This gear takes motion from a drive shaft to the winding shaft of a strip reel. It runs in the open, dry or lightly greased, at about 240 rpm.

It meshes with a brass pinion of 19 teeth, module 0.8, 20° pressure angle, on a parallel shaft 20.8 mm away. The winding shaft is 6 mm in diameter. Measured outward from the face of the bush in which it turns, the pinion's teeth lie from 6.2 to 11.2 mm, and the winding shaft ends at 10.8 mm. The shaft has a flat, 2.5 mm from its centre, over its last 10 mm.

A slip clutch further on limits the torque to 0.1 N m. The gear must come off with a hex key when the reel is serviced. Quantity: eighteen a year.

Centres of 20.8 mm at module 0.8 make 52 teeth in all, so this gear has 33 and a pitch diameter of 26.4 mm. At 0.1 N m the teeth carry only 0.1 / 0.0132 = 7.6 N, about 5 MPa at the root over a 5 mm face. Strength decides nothing, so I pick free-cutting brass: it turns, reams and hobs easily, and runs well with little grease.

The teeth have to stand 6.2 mm out from the bush. A hub 12 mm across and 6 mm long fills that distance, with 0.2 mm left for running clearance. It also gives an M3 set screw 3 mm of wall, right over the shaft's flat. The screw makes the gear removable with a key.

The bore is reamed to 6 mm, with a 0.4 mm chamfer at the hub's mouth. The teeth are cut 0.06 mm thin, so small errors in the centre distance don't bind them.

The part in CadQuery (millimetres):

```python
"""Take up gear. z = 0 is the outer face of the teeth, 11.2 mm out from the bush; z runs toward the bush, and the hub ends at z = 11."""

from math import acos, cos, pi, radians, sin, tan
import cadquery as cq

LEAD_IN = 0.4
JOURNAL_D = 6
MODULE = 0.8
GEAR_TEETH = 33
BACKLASH = 0.06
GEAR_W = 5
GEAR_HUB_D = 12
GEAR_HUB_L = 6


def teeth_sketch(module, teeth, backlash):
    pressure, pitch_r = radians(20), module * teeth / 2
    base_r, tip_r, root_r = pitch_r * cos(pressure), pitch_r + module, pitch_r - 1.25 * module

    def flank(r, side, k):
        roll = acos(min(base_r / r, 1))
        half = (pi * module / 2 - backlash) / (2 * pitch_r) + tan(pressure) - pressure - tan(roll) + roll
        return r * cos(2 * pi * k / teeth + side * half), r * sin(2 * pi * k / teeth + side * half)

    outline = cq.Workplane("XY").moveTo(*flank(root_r, -1, 0))
    for k in range(teeth):
        outline = (
            outline.lineTo(*flank(base_r, -1, k))
            .threePointArc(flank(pitch_r, -1, k), flank(tip_r, -1, k))
            .lineTo(*flank(tip_r, 1, k))
            .threePointArc(flank(pitch_r, 1, k), flank(base_r, 1, k))
            .lineTo(*flank(root_r, 1, k))
            .lineTo(*flank(root_r, -1, k + 1))
        )
    return outline.close()


outline = teeth_sketch(MODULE, GEAR_TEETH, BACKLASH)
hub = cq.Workplane("XY").circle(GEAR_HUB_D / 2).extrude(GEAR_W + GEAR_HUB_L)
cross_hole = cq.Workplane("YZ", origin=(0, 0, GEAR_W + GEAR_HUB_L / 2)).circle(1.5).extrude(GEAR_HUB_D)

gear = (
    outline.extrude(GEAR_W)
    .union(hub)
    .faces(">Z")
    .workplane(origin=(0, 0, 0))
    .hole(JOURNAL_D)
    .cut(cross_hole)
    .faces(">Z")
    .edges(cq.selectors.RadiusNthSelector(0))
    .chamfer(LEAD_IN)
)

result = gear
```
